Two vertical rods keep a lifting frame in line while linkages raise it by 60 mm. Each hangs from the frame in a 25 mm bore, 12 mm deep from the frame's underside, with 8 mm of frame above it for a screw, and slides in two bronze bushes of 25.04 mm bore. With the frame up, the bushes' outer ends lie 66 and 150 mm below its underside; with the frame down, the robot's own underside is 158 mm below it. Braking a full load pushes the frame sideways with 1.3 kN, and one rod may have to take it all.

Sliding in bronze calls for a hard, smooth surface, which hardened shaft has as sold. It only needs cutting, a thread and a light grind.

Length follows from the two end positions. At 160 mm, the rod reaches 148 mm below the frame. Raised, it still fills the lower bush to within 2 mm of its end; lowered, it stops 10 mm short of the robot's underside.

The rod is ground to 24.94 mm, which leaves 0.1 mm of play in the bushes. Strength is no problem: 1.3 kN at 66 mm is 86 N m, or 56 MPa in a 25 mm rod.

One M8 thread, 20 mm deep in the top end, lets a screw from above pull the rod against the bottom of its seat. Both ends have a 1 mm chamfer so that the rod enters its seat and the bushes without scraping them.

CAD program (CadQuery, mm):

```python
"""Guide rod. It hangs down from z = 0, its top end, which lies 12 mm above the frame's underside."""

import math
import cadquery as cq

PITCH = {3: 0.5, 4: 0.7, 5: 0.8, 6: 1, 8: 1.25, 12: 1}
SHAFT_D = 25
GUIDE_L = 160
GUIDE_PLAY = 0.06
GUIDE_THREAD = 20


def turned(profile):
    """A solid of revolution about z through the points (radius, z)."""
    return cq.Workplane("XZ").polyline(profile).close().revolve(360, (0, 0, 0), (0, 1, 0))


def blind_thread(d, depth):
    """What a tap and its drill take away below z = 0."""
    core, drilled = (d - PITCH[d]) / 2, depth + 3 * PITCH[d]
    return turned([(0, 0), (0, -drilled - core * math.tan(math.radians(20))), (core, -drilled), (core, -depth), (d / 2, -depth), (d / 2, 0)])


result = (
    cq.Workplane("XY")
    .circle((SHAFT_D - GUIDE_PLAY) / 2)
    .extrude(-GUIDE_L)
    .edges("%CIRCLE")
    .chamfer(1)
    .cut(blind_thread(8, GUIDE_THREAD))
)
```
